- Job: ends a stainless spray pipe with a standard thread, for a hose fitting or a plug.
- Pipe: 18 mm outside, 14 mm bore, with the last 40 mm straight.
- Fitting: G1/4 male thread, 10 mm long, sealing on the end face.
- Pressure 25 bar; flow up to 5.5 L/min of spray chemicals.
- The fitting is undone with a spanner for flushing.
- Nothing nearby limits its size.
- 1,000 a year, two on each sprayer.

The pipe's 14 mm bore is already wider than the 13.16 mm thread and can't be tapped for it, so a turned boss carries the G1/4 thread and plugs into the bore. It is stainless 304 like the pipe, so both resist the chemicals alike, and it is silver brazed in.

The spigot is 13.9 mm in diameter, which leaves a gap of 0.05 mm a side for the braze to creep into. It is 8 mm long. Pressure pushes it out with 2.5 × 154 = 385 N, only about 1 MPa over the brazed area. The spanner's twist is the harder load, and the length serves that.

The body is 20 mm across: 3.4 mm of wall around the thread, and a shoulder that stops on the pipe's end. It is 18 mm long and threaded for 12 mm, so the fitting seats on the face before it runs out of thread. A 5 mm passage carries the flow at 4.7 m/s, a loss of a fraction of a bar.

CAD program (build123d, mm):

```python
"""End boss."""

from build123d import *

G14 = (13.16, 1.337)
G14_DRILL = 11.8
LEAD_IN = 0.8
MANIFOLD_D = 18
MANIFOLD_WALL = 2
BOSS_D = 20
BOSS_H = 18
BOSS_BORE = 5
BOSS_THREAD = 12
BOSS_DRILLED = 14.2
END_SPIGOT = (MANIFOLD_D - 2 * MANIFOLD_WALL, 8)
UP = Rot(0, 0, 0)


def outline(points, radius=0):
    with BuildSketch() as sketch:
        with BuildLine():
            Polyline(*points, close=True)
        make_face()
        if radius:
            fillet(sketch.vertices(), radius)
    return sketch.sketch


def spun(profile, place=UP, mode=Mode.ADD):
    """Revolves a half section (r, z) about the z axis of place."""
    revolve((place * Plane.XZ.location) * outline(profile), Axis(place.position, Plane(place).z_dir), mode=mode)


def stepped(steps):
    """Outside of a shaft from its (diameter, from, to), with a lead-in on each step that faces an end."""
    points = []
    for k, (d, z0, z1) in enumerate(steps):
        r, before, after = d / 2, steps[k - 1][0] if k else 0, steps[k + 1][0] if k + 1 < len(steps) else 0
        points += [(r - LEAD_IN, z0), (r, z0 + LEAD_IN)] if before < d else [(r, z0)]
        points += [(r, z1 - LEAD_IN), (r - LEAD_IN, z1)] if after < d else [(r, z1)]
    return points


def boss_spigot(d, reach):
    r = d / 2 - 0.05
    return [(r - 0.3, -reach), (r, 0.3 - reach), (r, 0)]


spigot = END_SPIGOT

r, core, passage, floor = G14[0] / 2, G14_DRILL / 2, BOSS_BORE / 2, BOSS_H - BOSS_DRILLED
with BuildPart() as piece:
    spun([(passage, -spigot[1]), *boss_spigot(*spigot), *stepped([(BOSS_D, 0, BOSS_H)]), (r, BOSS_H), (r, BOSS_H - BOSS_THREAD), (core, BOSS_H - BOSS_THREAD), (core, floor), (passage, floor - 0.6 * (core - passage))])

result = piece.part
```
